The tail of this quadcopter houses two 26 mm square radio boards, centred at y 62.5, and carries the video antenna. Datum: x from the centreline, y aft of the aircraft's centre, z from the ground.

It fits between plates at z 19 and 49, on 5 mm posts at (±17.5, 31.5) and (±9, 87). Keep off the front pair above z 44.6. The upper plate is 2 mm thick and ends at y 93. Arms 14 x 6 mm draw out at 45° from the centre along the lower plate. A brace 6 mm wide and 6 mm high crosses behind the housing, at y 91 to 97 and z 19 to 25. Propeller tips pass at x ±18.5, y 82, above z 44.

The antenna's 4.6 mm stem leans back 30° through (0, 103, 51.8) and ends 14.5 mm down its axis. Its lead and plug go on into the bay and need a 3.6 mm way. It gets hit often. The battery plug's flange, 3.5 mm thick, hangs under the upper plate at y 78, with screws at x ±10.7 and a body 15.6 mm wide between them, and needs a rest during assembly. The moulds have no slanted slides. 10,000 a year.

An antenna that gets hit often should bend and come back, so housing and neck are one TPU moulding with walls of 1.1 to 2 mm, thinnest round the posts and 1.25 mm in the side panels. How far the neck may bend has to be tested.

The sides bulge to x ±17.3 round the radio boards, up to about z 40. Beside the propeller tips they are within 15.3 mm by z 43. The four posts pass through eyes and solid rear corners, and the arms have 0.2 mm of room each side. The rear wall's outside is at y 91.2, which at the bottom would run 0.2 mm into the brace. So it steps in to y 90.8, from the bottom up to z 25.2; that gives the brace 0.2 mm of room and leaves 1.15 mm of wall behind the posts.

The neck grows from the rear wall between those corners, is 7 mm wide and has a gusset on each side. It ends in a 7.6 mm socket at 30°. No slide can form that bore, so it is drilled afterwards: 4.6 mm for the stem, down to a shoulder, then 3.6 mm for the plug. A 1 mm slit and a cross hole for an M2 screw and nut let the socket clamp the stem. Two brackets inside support the battery plug's flange.

The part in CadQuery (millimetres):

```python
"""Tail mount."""

import math
import cadquery as cq

SIDES = (1, -1)
DOWN = (0, 0, -1)
DIAGONAL = math.sqrt(0.5)
GAP, PLAY, M2_CORED, M3_CORED, DRAFT = 0.2, 0.3, 2.4, 3.4, 1  # of the mouldings
MOTOR_XY = 82
MOTOR_R = MOTOR_XY / DIAGONAL
BOTTOM_T = 3
ARM_T = 6
TOP_T = 2
POST_D = 5
POST_L = 30
BOTTOM_Z = 16
ARM_Z = BOTTOM_Z + BOTTOM_T
TOP_Z = ARM_Z + POST_L
PAD_Z = TOP_Z + TOP_T
MID_POST = (17.5, 31.5)
REAR_POST = (9, 87)
MID_POSTS = [(s * MID_POST[0], t * MID_POST[1]) for t in SIDES for s in SIDES]
REAR_POSTS = [(s * REAR_POST[0], REAR_POST[1]) for s in SIDES]
EYE_D, EYE_BORE = 7.6, POST_D + PLAY
ARM_ROOT_W = 14
BRACE_IN = 9  # from the line between the rear motors to the brace's near side
TOP_TAIL = [(21.3, 30.5, 3), (20.6, 36, 5), (12.7, 54, 25), (12.7, 63, 8), (15.3, 69, 6), (15.3, 80, 8), (12.7, 90, 3)]
COVER_X = 26
COVER_EAR_Y = MID_POST[1] + EYE_D / 2
EYE_TOP = 44.4
RECESS = 0.5
CHEEK_X = 13
CHEEK_KNEE_Y = -47
CHEEK_END = (22.9, -31.2)
CHEEK_T = 2
EYE_H = 4.5
KNEE_BLEND = 14
TAIL_END, TAIL_WALL = 91.2, 1.5
TAIL_SKIN = [CHEEK_END[:1] + (-CHEEK_END[1],), *TOP_TAIL[1:-1], (13.1, TAIL_END, 3)]
BAY_ARCH = [(38, 10), (38, 37.2), (57, 41.2, 60), (74.6, 38.6, 5.5), (77, 10)]  # y, z, radius: the side of the bay for the radios
BAY_X, BAY_SHOULDER, BAY_RIM = 17.3, [(0, 0), (2, 1.9), (5.3, 3.3)], 1.1  # inward from the side, the arch grows by so much
BAY_PANEL_Y, BAY_PANEL_Z = 46, 22
BAY_RIB, BAY_RIB_W = [(49.5, 35.6), (57, 37.1), (65, 36.8)], 1
BRACKET_W, BRACKET_H = 4.4, 9
TAIL_WINDOW_Y, TAIL_WINDOW_Z = (79.5, 86.5), (27.5, 41.5)
MAST_FOOT, MAST_LEAN, SOCKET_D, SOCKET_L = (0, 103, 51.8), 30, 7.6, 16
STEM_D = 4.6
NECK_W, NECK_BLEND = 7, 6
SLIT, SLIT_END, SLIT_Z = 1, 92.5, 44  # as wide as a blade of mould steel
POST_BLOCK, NECK_ROOT_Z, LEAD_SLOT = (4.8, 82.8), 33, 4  # each rear post stands in a solid corner, and the neck grows from the wall between them
GUSSET = [(10.5, TAIL_END - 1), (5.6, 94, NECK_BLEND), (NECK_W / 2, 99, NECK_BLEND), (NECK_W / 2, MAST_FOOT[1])]
NECK_SIDE = [(TAIL_END - 1, NECK_ROOT_Z), (95.3, 38.5), (102.5, 51), (100, 53.3), (97.2, PAD_Z, NECK_BLEND), (93.3, PAD_Z), (93.3, TOP_Z), (TAIL_END - 1, TOP_Z)]
STEM_END, PLUG_WAY, PLUG_WAY_L, DRILL_POINT = 1.5 - SOCKET_L, 3.6, 27, 140  # the stem stands on a shoulder, and its lead and plug pass on
MAST_SCREW, MAST_HEAD_X, MAST_NUT_X, M2_NUT_FLATS = (95.4, 47.2), 2.5, -2.5, 4  # an M2 screw at this y and z draws the slit shut
PLUG_Y = 78
PLUG = (15.6, 8.2, 11)
PLUG_SCREW_X = 10.7
PLUG_FLANGE_T = 3.5


def outline(corners):
    """A face through corners (x, y, radius)."""
    face = cq.Sketch().polygon([c[:2] for c in (*corners, corners[0])])
    for x, y, *radius in corners:
        if radius and radius[0]:
            face = face.vertices(cq.selectors.NearestToPointSelector((x, y, 0))).fillet(radius[0]).reset()
    return face


def about_y(half):
    return half + [(-x, *rest) for x, *rest in reversed(half)]


def at_height(z):
    return cq.Workplane("XY", origin=(0, 0, z))


def lean(height):
    """How far the draft moves a wall over this height."""
    return abs(height) * math.tan(math.radians(DRAFT))


def inset(corners, by):
    """The corners of an outline whose sides have moved in by so much; the radii follow."""
    points, moved = [cq.Vector(*c[:2]) for c in corners], []
    sense = math.copysign(1, sum(a.cross(b).z for a, b in zip(points, points[1:] + points[:1])))
    for before, here, after, corner in zip(points[-1:] + points, points, points[1:] + points[:1], corners):
        a, b = (cq.Vector(0, 0, sense).cross(side.normalized()) for side in (here - before, after - here))
        place, radius = here + (a + b) * (by / (1 + a.dot(b))), sum(corner[2:])
        moved.append((place.x, place.y, radius and radius - by * math.copysign(1, sense * a.cross(b).z)))
    return moved


def drafted(corners, z, height, narrowing=1):
    """A prism from height z, whose sides lean in by the draft (or out, if narrowing is negative)."""
    far = outline(inset(corners, narrowing * lean(height)))
    return at_height(z).placeSketch(outline(corners), far.moved(cq.Location((0, 0, height)))).loft(ruled=True)


def arm_room(sign):
    """What a wall leaves free for the left arm at the nose (-1) or at the tail (1): its root draws out through it."""
    return (
        at_height(ARM_Z)
        .box(MOTOR_R, ARM_ROOT_W + 2 * GAP, ARM_T + GAP, centered=(False, True, False))
        .rotate((0, 0, 0), (0, 0, 1), 45 * sign)
    )


def cheek_wall(inward, front):
    """The line in plan of the aircraft's left side wall at the nose, so far inside its skin, from front to its rear end. Mirrored to the tail, that end is where this part's side wall starts."""
    (x, y), slant = CHEEK_END, (CHEEK_END[0] - CHEEK_X) / (CHEEK_END[1] - CHEEK_KNEE_Y)
    past = inward / (1 + slant)
    return [(CHEEK_X - inward, front), (CHEEK_X - inward, CHEEK_KNEE_Y, KNEE_BLEND), (x - past, y + past)]


def middle_eye(sign):
    """The lug by which the left side wall, at the nose (-1) or here at the tail (1), hangs on its middle post."""
    (x, y), r = MID_POST, EYE_D / 2
    end = cheek_wall(CHEEK_T, 0)[-1]
    web = [
        (x, sign * (y + r)),
        (x + 1.8, sign * (y + r + 0.1)),
        *[(end[0] + k, sign * (k - end[1])) for k in (0.6, 0)],
        (x + 0.6 * r, sign * (y - 0.8 * r)),
    ]
    eye = at_height(EYE_TOP).center(x, sign * y).circle(r).extrude(-EYE_H)
    return eye.union(at_height(EYE_TOP).polyline(web).close().extrude(-EYE_H))


def post_bore(height):
    """Drafted downward from its mouth at z = 0."""
    return cq.Workplane(
        obj=cq.Solid.makeCone(
            EYE_BORE / 2 + lean(height) / 2, EYE_BORE / 2 - lean(height) / 8, height, cq.Vector(0, 0, 0), cq.Vector(*DOWN)
        )
    )


MAST = cq.Location(MAST_FOOT, (-MAST_LEAN, 0, 0))


def tail_bay(wall, rows=BAY_SHOULDER):
    """The arched bulge on each side of the tail mount, so far inside its skin."""
    sections = []
    for depth, growth in rows:
        plane = cq.Plane.named("YZ", (BAY_X - wall - depth, 0, 0))
        sections.append(outline(inset(BAY_ARCH, wall - growth)).wires().val().moved(plane.location))
    return cq.Workplane(obj=cq.Solid.makeLoft(sections)).mirror("YZ", union=True)


def tail_room():
    """The inside of the tail mount, drafted both ways from the top of its front eyes."""
    x, y = POST_BLOCK
    wall = inset(about_y(TAIL_SKIN), TAIL_WALL + lean(EYE_TOP - ARM_Z) * 0.6)
    end = cheek_wall(CHEEK_T, 0)[-1]
    half = [(end[0] + 1.3, -end[1] - 2.5), *wall[1:6], (wall[5][0] - 0.5, y, 1), (x, y, 1.5), (x, TAIL_END - TAIL_WALL - 0.5, 1.5)]
    upper, lower = (
        drafted(about_y(half), EYE_TOP, height, -0.6) for height in (TOP_Z + 1 - EYE_TOP, ARM_Z - 1 - EYE_TOP)
    )
    return upper.union(lower).union(tail_bay(TAIL_WALL + RECESS / 2, [(0, 0.5), (5.5, 4)]))


def tail_window():
    """It bares the left rear post."""
    corners = [(TAIL_WINDOW_Y[j], TAIL_WINDOW_Z[k], 1) for j, k in ((0, 0), (1, 0), (1, 1), (0, 1))]
    return cq.Workplane("YZ", origin=(REAR_POST[0], 0, 0)).placeSketch(outline(corners)).extrude(EYE_D)


def mast_socket():
    """The room of the antenna's stem, and the way of its lead and plug. Both are drilled."""
    shoulder = (STEM_D - PLUG_WAY) / 2 / math.tan(math.radians(DRILL_POINT / 2))
    socket = (
        cq.Workplane("XZ")
        .polyline([
            (0, -PLUG_WAY_L),
            (PLUG_WAY / 2, -PLUG_WAY_L),
            (PLUG_WAY / 2, STEM_END - shoulder),
            (STEM_D / 2, STEM_END),
            (STEM_D / 2, -STEM_END),
            (0, -STEM_END),
        ])
        .close()
        .revolve(360, (0, 0, 0), (0, 1, 0))
    )
    return cq.Workplane(obj=socket.val().moved(MAST))


def mast_slit():
    on_mast = lambda z: (MAST_FOOT[1] + (z - MAST_FOOT[2]) * math.tan(math.radians(MAST_LEAN)), z)
    return (
        cq.Workplane("YZ", origin=(-SLIT / 2, 0, 0))
        .polyline([(SLIT_END, SLIT_Z), on_mast(SLIT_Z), on_mast(PAD_Z + 4), (SLIT_END - 0.5, PAD_Z + 4)])
        .close()
        .extrude(SLIT)
    )


def lead_slot():
    """The antenna's lead comes in through the rear wall."""
    return drafted(about_y([(LEAD_SLOT / 2, TAIL_END - 4), (LEAD_SLOT / 2, TAIL_END + 3)]), NECK_ROOT_Z, ARM_Z - 1 - NECK_ROOT_Z, -1)


end = cheek_wall(CHEEK_T, 0)[-1]
tail = (
    at_height(ARM_Z)
    .placeSketch(outline(about_y([(end[0] - 1, -end[1] - 1), *TAIL_SKIN])))
    .extrude(POST_L)
    .union(tail_bay(0))
    .cut(at_height(ARM_Z).rect(3 * MOTOR_XY, 3 * MOTOR_XY).extrude(-POST_L))
)

# Neck and socket of the video antenna
neck = (
    at_height(NECK_ROOT_Z)
    .placeSketch(outline(about_y(GUSSET)))
    .extrude(POST_L)
    .intersect(cq.Workplane("YZ", origin=(-BAY_X, 0, 0)).placeSketch(outline(NECK_SIDE)).extrude(2 * BAY_X))
)
socket = cq.Workplane("XY").circle(SOCKET_D / 2).extrude(-SOCKET_L).edges("%CIRCLE").fillet(0.6)
tail = tail.union(neck).union(cq.Workplane(obj=socket.val().moved(MAST)))

tail = tail.cut(tail_room())
tail = tail.cut(
    cq.Workplane("XY", origin=(0, COVER_EAR_Y + PLAY - 20, EYE_TOP))
    .box(2 * COVER_X, 20, POST_L, centered=(True, False, False))
)

# The foot of the rear wall steps in, clear of the brace
tail = tail.cut(
    cq.Workplane("XY", origin=(0, MOTOR_XY + BRACE_IN - GAP, ARM_Z))
    .box(2 * COVER_X, ARM_T, ARM_T + GAP, centered=(True, False, False))
)

# Eyes on the middle posts, and windows at the rear ones
tail = (
    tail.union(middle_eye(1).mirror("YZ", union=True))
    .cut(tail_window().mirror("YZ", union=True))
    .cut(arm_room(1).mirror("YZ", union=True))
)
for x, y in MID_POSTS[:2]:
    tail = tail.cut(post_bore(EYE_H).translate((x, y, EYE_TOP)))
tail = tail.cut(cq.Workplane("XY").pushPoints(REAR_POSTS).circle(EYE_BORE / 2).extrude(2 * POST_L))

# Two brackets seat the battery plug's flange until it is screwed to the top plate
seat, near, wall = TOP_Z - PLUG_FLANGE_T, PLUG[0] / 2 + PLAY, TOP_TAIL[5][0] - 1
bracket = (
    cq.Workplane("XZ", origin=(0, PLUG_Y - 1 + BRACKET_W / 2, 0))
    .polyline([(near, seat), (near, seat - 2.5), (wall, seat - BRACKET_H), (wall, seat)])
    .close()
    .extrude(BRACKET_W)
)
tail = tail.union(bracket.mirror("YZ", union=True))
tail = tail.cut(
    cq.Workplane("XY", origin=(0, PLUG_Y, seat))
    .pushPoints([(s * PLUG_SCREW_X, 0) for s in SIDES])
    .rect(M3_CORED, 2 * BRACKET_W)
    .extrude(-1)
)

# Arched panel on each side of the bay, with a rib under its arch
rib = (
    cq.Workplane("YZ", origin=(BAY_X, 0, 0))
    .moveTo(*BAY_RIB[0])
    .threePointArc(*BAY_RIB[1:])
    .wire()
    .offset2D(BAY_RIB_W / 2)
    .extrude(-RECESS)
)
panel = (
    cq.Workplane("YZ", origin=(BAY_X, 0, 0))
    .placeSketch(outline(inset(BAY_ARCH, BAY_RIM)))
    .extrude(-RECESS)
    .intersect(
        cq.Workplane("YZ", origin=(BAY_X, BAY_PANEL_Y, BAY_PANEL_Z))
        .rect(2 * POST_L, POST_L, centered=False)
        .extrude(-RECESS)
        .edges("|X")
        .fillet(1.5)
    )
    .cut(rib)
)
tail = tail.cut(panel.mirror("YZ", union=True))

# The slit socket clamps the antenna's stem; the screw's head and its nut are sunk in the neck
for way in (mast_slit(), lead_slot(), mast_socket()):
    tail = tail.cut(way)
tail = (
    tail.cut(cq.Workplane("YZ", origin=(-NECK_W, *MAST_SCREW)).circle(M2_CORED / 2).extrude(2 * NECK_W))
    .cut(cq.Workplane("YZ", origin=(MAST_HEAD_X, *MAST_SCREW)).circle(M2_NUT_FLATS / 2 + 0.1).extrude(NECK_W))
    .cut(
        cq.Workplane("ZY", origin=(MAST_NUT_X, *MAST_SCREW))
        .polygon(6, (M2_NUT_FLATS + 0.1) / math.cos(math.radians(30)))
        .extrude(NECK_W)
    )
)

result = tail
```
